A turn stop in a wafer robot has a shoe that slides in a curved groove, and something must keep the shoe and its two 10 mm rubber cords down. The groove lies in a flat plate, on radii 27.5 to 40.5 mm from the column axis, 109° each way from its middle. The shoe covers 25° to each side of its own centre and slides up to 30° each way. Its shank, 10 mm wide on radii 27.6 to 36.6, stands up out of the groove. At a full hit, with the shoe 25° along, its trailing end lifts with about 630 N. The column's foot is 50 mm in diameter, a 48 mm ring stands 66.3 mm out at 57° from the groove's middle, and a pin sweeps 6.5 mm above the plate. One per robot, 300 a year.

With the shoe 25° along, its trailing end is at the groove's middle, so that is where the cover must be strongest. Two M3 screws stand there, 10° to each side. The lift acts about 5.7 mm inside their circle: 630 × 5.7 = 3.6 N m. If only the 12 mm of metal between the two holes carried it, 3 mm sheet would see 3,600 / 18 = 200 MPa, just under 304's yield. At 3 mm it also passes 3.5 mm under the pin.

A window frees the shank. It runs 40.3° each way, which allows 30° of sliding plus half the shank's width. Its outer edge at radius 37.2 mm leaves a 3.2 mm lip over the shoe.

Beyond the window the cover spans radii 26 to 41.7 mm, between the column's foot and the neighbouring ring. Four more screws hold it at 35° and 85°. It is flat, so it is laser-cut and needs no tooling.

The model, in CadQuery:

```python
"""Stop keeper. Covers the buffers and the lug's outer edge; the lug's shank stands in its window."""

import math
import cadquery as cq


def polar(radius, angle, centre=(0, 0)):
    return centre[0] + radius * math.cos(math.radians(angle)), centre[1] + radius * math.sin(math.radians(angle))


CLEAR = {2: 2.4, 2.5: 2.9, 3: 3.4, 4: 4.5, 5: 5.5}
LUG_GROOVE = (27.5, 40.5)
LUG_ARC = 25
LUG_MIDDLE = sum(LUG_GROOVE) / 2
THETA_BUFFER_L = 50
THETA_BUFFER_NIP = 0.2
LUG_GROOVE_ARC = LUG_ARC + math.degrees((THETA_BUFFER_L - THETA_BUFFER_NIP) / LUG_MIDDLE)
KEEPER_T, KEEPER_RADII, KEEPER_WINDOW_R, KEEPER_WINDOW_ARC, KEEPER_EAR = 3, (26, 41.7), 37.2, 40.3, 4
KEEPER_SCREW_R, KEEPER_ANGLES = 44.5, (-85, -35, -10, 10, 35, 85)


def sector(radii, arc, angle=0):
    """The part of a ring that lies within arc to each side of angle."""
    inner, outer = radii
    return (
        cq.Workplane("XY")
        .moveTo(*polar(inner, angle - arc))
        .lineTo(*polar(outer, angle - arc))
        .threePointArc(polar(outer, angle), polar(outer, angle + arc))
        .lineTo(*polar(inner, angle + arc))
        .threePointArc(polar(inner, angle), polar(inner, angle - arc))
        .close()
    )


screws = [polar(KEEPER_SCREW_R, a) for a in KEEPER_ANGLES]
first, last = KEEPER_ANGLES[1], KEEPER_ANGLES[-2]
inner, outer = KEEPER_SCREW_R - KEEPER_EAR, KEEPER_SCREW_R + KEEPER_EAR
rim = (
    cq.Workplane("XY")
    .moveTo(*polar(outer, first))
    .threePointArc(polar(outer, (first + last) / 2), polar(outer, last))
    .threePointArc(polar(KEEPER_EAR, last + 90, screws[-2]), polar(inner, last))
    .threePointArc(polar(inner, (first + last) / 2), polar(inner, first))
    .threePointArc(polar(KEEPER_EAR, first - 90, screws[1]), polar(outer, first))
    .close()
    .extrude(KEEPER_T)
)

keeper = sector(KEEPER_RADII, LUG_GROOVE_ARC).extrude(KEEPER_T).union(rim)
for angle in (KEEPER_ANGLES[0], KEEPER_ANGLES[-1]):
    keeper = keeper.union(
        cq.Workplane("XY")
        .pushPoints([polar(KEEPER_SCREW_R - KEEPER_EAR, angle)])
        .slot2D(4 * KEEPER_EAR, 2 * KEEPER_EAR, angle)
        .extrude(KEEPER_T)
    )
keeper = keeper.cut(cq.Workplane("XY").pushPoints(screws).circle(CLEAR[3] / 2).extrude(KEEPER_T))
keeper = keeper.cut(sector((KEEPER_RADII[0] - 1, KEEPER_WINDOW_R), KEEPER_WINDOW_ARC).extrude(KEEPER_T))

result = keeper
```
